What we want here is the tube that brings water up to the mouthpiece of an upright child's bottle. Take the top of its socket as zero, measuring down.

The socket is soft rubber, 6.9 mm across and 9 deep, with a 5.5 mm passage continuing above it. The bottle's floor under the tube is 162.4 down. The vessel is 67.4 across inside there, with a gently dished floor, and no more than 30 ml may be left when the child sucks air. The tube must never block itself by standing on the floor, even if it is pushed down a little.

Parents pull it out to wash it, at up to 85 °C, and it touches the drink. The yearly need is 100,000.

A plain tube with one section can be extruded and sawn to length, so I use PP, 7.5 mm outside with a 1 mm wall. Its 5.5 mm bore continues the passage above without a step. The outside is 0.6 mm larger than the socket, so the rubber holds it and it still pulls out by hand.

The top is square. The foot is cut at 30°, so that if it does touch the floor only one edge lands and the rest stays open.

Along the axis the tube is 157.4 mm long. The foot's lowest edge is at 159.6, nearly 3 mm above the floor, and its highest at 155.3. Air gets in when the water falls to that upper edge, which leaves about 20 ml.

The model, in OpenSCAD:

```openscad
// Straw.

$fn = 96;

LINER_T = 0.4;
FLOOR_Z = 8;
DECK_Z = 175.5;
DECK_T = 2.3;
WEB_T = 2;
STRAW_D = 7.5;
STRAW_T = 1;
STRAW_SLANT = 30;
STRAW_CLEAR = 3.2;
SOCKET_Z = -DECK_T - WEB_T;
STRAW_L = DECK_Z + SOCKET_Z - FLOOR_Z - LINER_T - STRAW_CLEAR - STRAW_D / 2 * tan(STRAW_SLANT);

// origin at its top; the foot is cut on a slant so that it can't seal on the floor
slant_rise = STRAW_D * tan(STRAW_SLANT);

module foot() {
    rotate([90, 0, 0])
        linear_extrude(2 * STRAW_D, center = true)
            polygon([
                [-STRAW_D, -STRAW_L - slant_rise],
                [STRAW_D, -STRAW_L + slant_rise],
                [STRAW_D, -STRAW_L - 2 * STRAW_D],
                [-STRAW_D, -STRAW_L - 2 * STRAW_D],
            ]);
}

module straw() {
    difference() {
        translate([0, 0, -STRAW_L - STRAW_D])
            linear_extrude(STRAW_L + STRAW_D)
                difference() {
                    circle(d = STRAW_D);
                    circle(r = STRAW_D / 2 - STRAW_T);
                }
        foot();
    }
}

straw();
```
